Needed 40 times a year, this pin lets a robot's wheel arm swing 7° each way close to damp floors, and it must come out from the outer side with hand tools. From the inner face of the inner support plate, the neighbours along it are that 4 mm plate, two bronze bushes of 12 mm bore at 4.25 to 16.25 mm and 55.75 to 67.75 mm, a 5 mm outer plate starting at 70 mm, and on that a 2 mm keeper with a 9.8 mm wide fork; both plates have 12 mm holes. The inner bush loads it with up to 1,300 N, and a battery leaves only 5 mm of room beyond the inner plate.

Damp floors and a sliding fit call for a metal that does not rust in its bushes. Stainless 303 also turns easily from bright bar. The pin is then ground to 11.96 mm, which leaves 0.04 mm of play in the 12 mm bores.

The bending is small: 1,300 N × 8.25 mm from plate to bush, over 168 mm³, is at most 64 MPa. The pressure in the bush is 1,300 / (12 × 12) = 9 MPa.

The pin is 98 mm long. Its first 2.5 mm taper to 10 mm, so that it finds the bushes, and only this nose stands out past the inner plate.

A groove 2.5 mm wide and 9 mm across takes the keeper's fork. It lies at the outer plate's outer face, where the pin carries next to no bending. An M6 thread, 10 mm deep in the outer end, takes a puller.

The model, in CadQuery:

```python
"""Pivot pin. z = 0 is the tip of its nose and z points outward; the inner plate's inner face lies at z = 2.5.

HANGER_X, KEEPER_X and PIN_X are distances from the robot's middle plane, where that face lies at 137.
"""

import cadquery as cq

BREAK = 0.5
CHEEK_T = 5
PIVOT_D = 12
PIVOT_PLAY = 0.04
HANGER_X = 207
KEEPER_X = HANGER_X + CHEEK_T
KEEPER_T = 2
PIN_X, PIN_L, PIN_GROOVE_D, PIN_GROOVE_W = 134.5, 98, 9, 2.5
PIN_NOSE_D, PIN_NOSE_L, PIN_THREAD, PIN_DRILLED = 10, 2.5, 10, 13  # a taper to find the bushes, and an M6 thread for a puller
PIN_GROOVE_Z = KEEPER_X + (KEEPER_T - PIN_GROOVE_W) / 2 - PIN_X
PIN_R = (PIVOT_D - PIVOT_PLAY) / 2

pin = (
    cq.Workplane("XZ")
    .polyline([
        (0, 0),
        (PIN_NOSE_D / 2, 0),
        (PIN_R, PIN_NOSE_L),
        (PIN_R, PIN_GROOVE_Z),
        (PIN_GROOVE_D / 2, PIN_GROOVE_Z),
        (PIN_GROOVE_D / 2, PIN_GROOVE_Z + PIN_GROOVE_W),
        (PIN_R, PIN_GROOVE_Z + PIN_GROOVE_W),
        (PIN_R, PIN_L - BREAK),
        (PIN_R - BREAK, PIN_L),
        (0, PIN_L),
    ])
    .close()
    .revolve(360, (0, 0), (0, 1))
)
pin = pin.cut(cq.Workplane("XY", origin=(0, 0, PIN_L)).circle(3).extrude(-PIN_THREAD))  # M6
pin = pin.cut(cq.Workplane("XY", origin=(0, 0, PIN_L)).circle(2.5).extrude(-PIN_DRILLED))

result = pin
```
